This part holds a bought swivel caster beside an upright rocker plate on a driverless truck. The caster's axis is 47 mm out from the plate's face. Its 88 mm square top plate has four 9 mm holes on a 70 mm square, and lies 66 mm above the floor. In its middle a round boss 38 mm across stands 6 mm proud, with the king pin's end 2 mm higher. The caster carries 0.9 kN on a trail of 24 mm that can point any way. A 9.5 mm thick stiffener runs outward from the rocker plate, flat across this part's top and over the caster's axis. 400 a year are built, for indoor use.

The king pin sets the thickness. It rises 8 mm, and the stiffener crosses right above it, so the pad must be thicker than that: 9.53 mm plate leaves 1.5 mm. A 40 mm hole clears the boss by 1 mm all round.

The pad is a cantilever from the rocker plate. With the trail pointing outward, 0.9 kN × 71 mm = 64 N m acts on a root 94 wide, or 1,420 mm³. That is 45 MPa, before the stiffener helps.

It is S355, laser-cut 94 mm square, which leaves 3 mm round the caster's plate and 8 mm of steel outside each hole, and welded to the rocker. The four holes become M8 threads of more than seven turns. They are tapped after welding, which keeps heat and spatter off the threads. The tap follows the laser-cut holes, so if the heat shifts these, the caster's 9 mm holes take up 0.5 mm each way.

CAD program (build123d, mm):

```python
"""Rocker pad. Its origin is on the caster's axis, at the pad's underside; x points away from the rocker plate, and z up."""

from build123d import *

SIDES = (-1, 1)  # left, right
HIGH = (Align.CENTER, Align.CENTER, Align.MAX)
CUT = Mode.SUBTRACT
PLATE = 9.53
ROCKER_T = 19.05
ROCKER_X = 214
CASTER_PLATE = 88
CASTER_HOLES = 70
CASTER_X = 280


def corners(w, h):
    return [(i * w / 2, j * h / 2) for i in SIDES for j in SIDES]


def block(x0, x1, y0, y1, z0, z1, mode=Mode.ADD):
    with Locations((x0, y0, z0)):
        Box(x1 - x0, y1 - y0, z1 - z0, align=Align.MIN, mode=mode)


def drilled(d, depth, places):
    with Locations(*places):
        Cylinder(d / 2, depth, align=HIGH, mode=CUT)


half = CASTER_PLATE / 2 + 3
with BuildPart() as pad:
    block(ROCKER_X + ROCKER_T - CASTER_X, half, -half, half, 0, PLATE)
    drilled(40, PLATE, [(0, 0, PLATE)])
    drilled(8, PLATE, [(x, y, PLATE) for x, y in corners(CASTER_HOLES, CASTER_HOLES)])

result = pad.part
```
